Design the bumper round the foot of a 76 kg indoor robot that runs at 0.83 m/s; 100 are needed a year. Measure from the floor under the robot's neck, front forward. The skirt above ends at 47 mm height; its outline is a rounded square 550 mm wide, 273 mm forward and 332 mm back, with a panel standing 2.15 mm proud. The bumper must be hit before either, and hands a knock to two frames whose edges lie 2.2 mm inside that outline, 28 to 40 mm up in front and 28 to 38 mm behind. It is held to faces at 23 mm height by M5 threads at 240 mm to each side (88 forward, 60 and 105 back), at 258 forward (0 and 65 to each side) and at 303 back (50 to each side). Through it pass two 106 x 32 mm wheels (205 to each side, 20 forward), which are drawn 23 mm outward for changing, and castors that swing 62 mm (59 mm at 23 mm height) round points 142 aside, 182 forward, and 57 mm round points 184 aside, 205 back. Floors get wet; keep 15 mm of ground clearance.

The bumper has to stand proud all round, yet leave the floor open for six wheels. A shallow dish does both, and at 100 a year it is vacuum formed from ABS with 3 mm walls. A sheet metal rim would need rolling to a changing curve, and would dent.

The wall leans out by 4 degrees so that the dish leaves its tool, and its lower corner has a 10 mm radius. The rim stands 3 mm outside the skirt's outline, so it meets a wall before the panel does. It ends just under 44 mm, which leaves a seam of about 3 mm. The dish's floor lies 20 to 23 mm up, flat against the faces that it is screwed to.

One opening, 462 x 538 mm, clears the front castors with corners of 98 mm radius. Slots of 61 x 112 mm let the wheels be drawn outward, and round bays of 58.5 mm radius clear the rear castors. The eleven 5.5 mm holes have 12 mm spot faces, 0.3 mm deep, so that the screw heads seat flat.

The model, in FreeCAD:

```python
"""Bumper."""

import math
import FreeCAD as App
import Part
from FreeCAD import Vector

SKIRT = ((44, 275, 273, 332, 3.1, 3.8), (145, 267, 262, 312, 3.0, 3.6), (245, 257, 248, 282, 2.9, 3.25),
         (345, 242, 229, 248, 2.75, 2.9), (445, 220, 207, 213, 2.6, 2.6), (545, 195, 186, 186, 2.45, 2.45),
         (645, 180, 167, 167, 2.35, 2.35), (746, 174, 159, 159, 2.3, 2.3))
DRAFT = math.tan(math.radians(2))  # each half leans in from the side seam
WALL = 3
SEAM = 0.2  # the rim ends this far under BUMPER_TOP
FLOOR_GAP, BUMPER_TOP, BUMPER_ROUND, BUMPER_PROUD = 20, 44, 10, 3
SPOT_D, SPOT_DEEP = 12, 0.3  # spot faces for the screws under the bumper
BUMPER_DRAFT = math.tan(math.radians(4))
BUMPER_HALF, BUMPER_Y, BUMPER_R = 231, (-244, 294), (98, 80)  # the opening in the bumper's floor
BUMPER_SCREWS = [(side * x, y) for x, y in ((240, -88), (240, 60), (240, 105)) for side in (-1, 1)]
NOSE_SCREWS, TONGUE_SCREWS = [(x, -258) for x in (-65, 0, 65)], [(x, 303) for x in (-50, 50)]  # through the bumper into the frames
AXLE_Y = -20
TRACK = 410
WHEEL_D = 106
WHEEL_W = 32
WHEEL_PLAY, WHEEL_DRAW = 4, 23  # beside a wheel in its slot, and how far it is drawn off its axle
REAR_CASTOR = (63, 22, 85, 25)
CASTORS = [(side * x, y) for x, y in ((142, -182), (184, 205)) for side in (1, -1)]  # as far out as the skirt lets them swing
CASTOR_ROOM = 2  # round a castor's swing
CLEAR = {3: 3.4, 4: 4.5, 5: 5.5, 6: 6.6, 8: 9}
FAR = 2000


def row_at(rows, z):
    """The sizes at any height, on smooth curves through the rows."""
    def rate(i):
        a, b = rows[max(i - 1, 0)], rows[min(i + 1, len(rows) - 1)]
        return [(v - u) / (b[0] - a[0]) for u, v in zip(a, b)]

    k = min(max(sum(r[0] <= z for r in rows) - 1, 0), len(rows) - 2)
    h = rows[k + 1][0] - rows[k][0]
    t = (z - rows[k][0]) / h
    if not 0 <= t <= 1:
        end = k + (t > 1)
        return [v + r * (z - rows[end][0]) for v, r in zip(rows[end], rate(end))]
    return [(1 + 2 * t) * (1 - t) ** 2 * a + t * (1 - t) ** 2 * h * p + t * t * (3 - 2 * t) * b + t * t * (t - 1) * h * q
            for a, b, p, q in zip(rows[k], rows[k + 1], rate(k), rate(k + 1))]


def skin_point(rows, side, z, turn):
    """A point of the front (side -1) or back (1); turn runs from -90 at the right seam to 90 at the left."""
    _, half, *sizes = row_at(rows, z)
    deep, full = sizes[side > 0], sizes[2 + (side > 0)]
    s, c = math.sin(math.radians(turn)), math.cos(math.radians(turn))
    r = (abs(s) ** full + abs(c) ** full) ** (-1 / full)
    return Vector((half - DRAFT * deep * r * c) * r * s, side * deep * r * c, z)


def skin_normal(rows, side, z, turn):
    across = skin_point(rows, side, z, turn + 0.01) - skin_point(rows, side, z, turn - 0.01)
    up = skin_point(rows, side, z + 0.1, turn) - skin_point(rows, side, z - 0.1, turn)
    normal = up.cross(across) * side
    normal.normalize()
    return normal


def rim_point(side, turn, proud):
    """A point in plan that stands so far outside the skin, at the height of the bumper's rim."""
    point, normal = skin_point(SKIRT, side, BUMPER_TOP, turn), skin_normal(SKIRT, side, BUMPER_TOP, turn)
    out = Vector(normal.x, normal.y * (abs(turn) < 90), 0)
    out.normalize()
    point += out * proud
    return point.x, point.y


def bumper_body(depth):
    """The bumper's dish, a depth under its outer face, standing a little over its rim."""
    wires = []
    for z in (FLOOR_GAP + depth, BUMPER_TOP + 30):
        proud = BUMPER_PROUD - depth + (z - BUMPER_TOP) * BUMPER_DRAFT
        points = [Vector(*rim_point(side, -side * turn, proud), z) for side in (-1, 1) for turn in range(-90, 90, 6)]
        curve = Part.BSplineCurve()
        curve.interpolate(Points=points, PeriodicFlag=True)
        wires.append(Part.Wire([curve.toShape()]))
    dish = Part.makeLoft(wires, True, True)
    bottom = [e for e in dish.Edges if e.CenterOfMass.z < FLOOR_GAP + depth + 0.1]
    return dish.makeFillet(BUMPER_ROUND - depth, bottom)


def castor_well(castor):
    """The radius of the room in which a castor swings."""
    d, _, _, trail = castor
    return d / 2 + trail + CASTOR_ROOM


WHEEL_SLOT = (WHEEL_W + WHEEL_PLAY + WHEEL_DRAW + 2, WHEEL_D + 6)
WHEEL_SLOTS = [(side * (TRACK + WHEEL_DRAW + 2 - WHEEL_PLAY) / 2, AXLE_Y) for side in (-1, 1)]


def rounded_block(x, y, radii):
    """A block as high as the bumper, with its upright edges rounded at the low and the high end of y."""
    block = Part.makeBox(x[1] - x[0], y[1] - y[0], BUMPER_TOP, Vector(x[0], y[0], 0))
    for end, radius in zip(y, radii):
        upright = [e for e in block.Edges
                   if abs(e.CenterOfMass.y - end) < 0.01 and abs(e.CenterOfMass.z - BUMPER_TOP / 2) < 0.01]
        block = block.makeFillet(radius, upright)
    return block


def bumper_opening():
    opening = [rounded_block((-BUMPER_HALF, BUMPER_HALF), BUMPER_Y, BUMPER_R)]
    width, length = WHEEL_SLOT
    for x, y in WHEEL_SLOTS:
        opening.append(rounded_block((x - width / 2, x + width / 2), (y - length / 2, y + length / 2), (6, 6)))
    for x, y in CASTORS[2:]:
        well = Part.makeCylinder(castor_well(REAR_CASTOR), BUMPER_TOP, Vector(x, y, 0))
        well.rotate(Vector(x, y, 0), Vector(0, 0, 1), -90)  # keeps the cylinder's seam off the bumper's floor
        opening.append(well)
    return opening


BUMPER_HOLES = BUMPER_SCREWS + NOSE_SCREWS + TONGUE_SCREWS

bumper = bumper_body(0)
bumper = bumper.common(Part.makeBox(2 * FAR, 2 * FAR, BUMPER_TOP - SEAM, Vector(-FAR, -FAR, 0)))
bumper = bumper.cut(bumper_body(WALL))
for piece in bumper_opening():
    bumper = bumper.cut(piece)
for x, y in BUMPER_HOLES:
    bumper = bumper.cut(Part.makeCylinder(CLEAR[5] / 2, BUMPER_TOP, Vector(x, y, 0)))
    bumper = bumper.cut(Part.makeCylinder(SPOT_D / 2, FLOOR_GAP + SPOT_DEEP, Vector(x, y, 0)))

result = bumper.removeSplitter()
Part.show(result)
```
